Each wheel of a marking robot runs inside a welded tube guard. At the rear, this small part ties a guard post to the machine's back panel. The guard must unbolt.

With the M6 bolt's centre on the panel's face as datum:
- the post is upright steel tube, 12 in diameter, its axis 22 outboard and 34 behind the panel;
- at this bolt, the lower of the post's two, the post starts 6 above the bolt, on a level steel rail 12 in diameter, whose axis is 3 above the bolt and 34 behind the panel; the rail comes from outboard, and its plugged end stops 10 short of the bolt's centre;
- a pump flange begins 13 above the bolt on the panel;
- the bolt head is 10.5 across and is tightened from behind.

A 300 N knock on the guard puts 155 N sideways on the post. Count it all on one of these parts. It lives outdoors near the road. The yearly need is 800.

Post and bolt lie in two directions from each other, so an L of folded strip is a simple tie. One leg lies flat on the panel with a 7 mm hole, 11 from its end. The other runs straight back and ends against the post, where it is welded. At the lower bolt only the top 4 of its height meets the post; below that it meets the front of the rail, and is welded to both. Its lowest 7 hang free under the rail.

The sideways knock bends the rearward leg: 155 N × 32.5 mm = 5.0 N m. At 3 thick and 20 high the section modulus is 30 mm³, giving 168 MPa against 235 for S235. Strip of 2 mm would see 378 MPa and fold.

The 20 height reaches 10 above the bolt, so it passes under the pump flange. The inside bend radius is 3, one thickness. Laser and one fold suit 800 a year, and plain steel welds to the post and is coated with the guard.

The model, in FreeCAD:

```python
"""Guard stay, placed as on the machine: x outboard, y forward, z up.

The bolt's centre on the panel's face is at (130, -142, 0).
"""

import FreeCAD as App
import Part
from FreeCAD import Vector

FRAME_REAR = -140
PANEL_T = 2
PANEL_Y = FRAME_REAR - PANEL_T
PIPE_D = 12
GUARD_REAR = -176
STAY_X = 152
STAY_BOLT_X = 130
STAY_H = 20
STAY_T = 3
AFT = Vector(0, -1, 0)


def bent_strip(points, t):
    """The section of a folded strip along its middle line, with an inside radius of one thickness."""
    start, corner, end = points
    u = (start - corner).normalize()
    v = (end - corner).normalize()
    centre = corner + (u + v) * (1.5 * t)
    out = (u + v).normalize() * -1

    outer = Part.Arc(centre - v * (2 * t), centre + out * (2 * t), centre - u * (2 * t))
    inner = Part.Arc(centre - u * t, centre + out * t, centre - v * t)
    edges = [
        Part.makeLine(start - v * (t / 2), centre - v * (2 * t)),
        outer.toShape(),
        Part.makeLine(centre - u * (2 * t), end - u * (t / 2)),
        Part.makeLine(end - u * (t / 2), end + u * (t / 2)),
        Part.makeLine(end + u * (t / 2), centre - u * t),
        inner.toShape(),
        Part.makeLine(centre - v * t, start + v * (t / 2)),
        Part.makeLine(start + v * (t / 2), start - v * (t / 2)),
    ]
    return Part.Face(Part.Wire(edges))


path = [
    Vector(STAY_BOLT_X - 11, PANEL_Y - STAY_T / 2, -STAY_H / 2),
    Vector(STAY_X, PANEL_Y - STAY_T / 2, -STAY_H / 2),
    Vector(STAY_X, PIPE_D / 2 + GUARD_REAR, -STAY_H / 2),
]
stay = bent_strip(path, STAY_T).extrude(Vector(0, 0, STAY_H))
stay = stay.cut(Part.makeCylinder(7 / 2, STAY_T, Vector(STAY_BOLT_X, PANEL_Y, 0), AFT))

result = stay
Part.show(result)
```
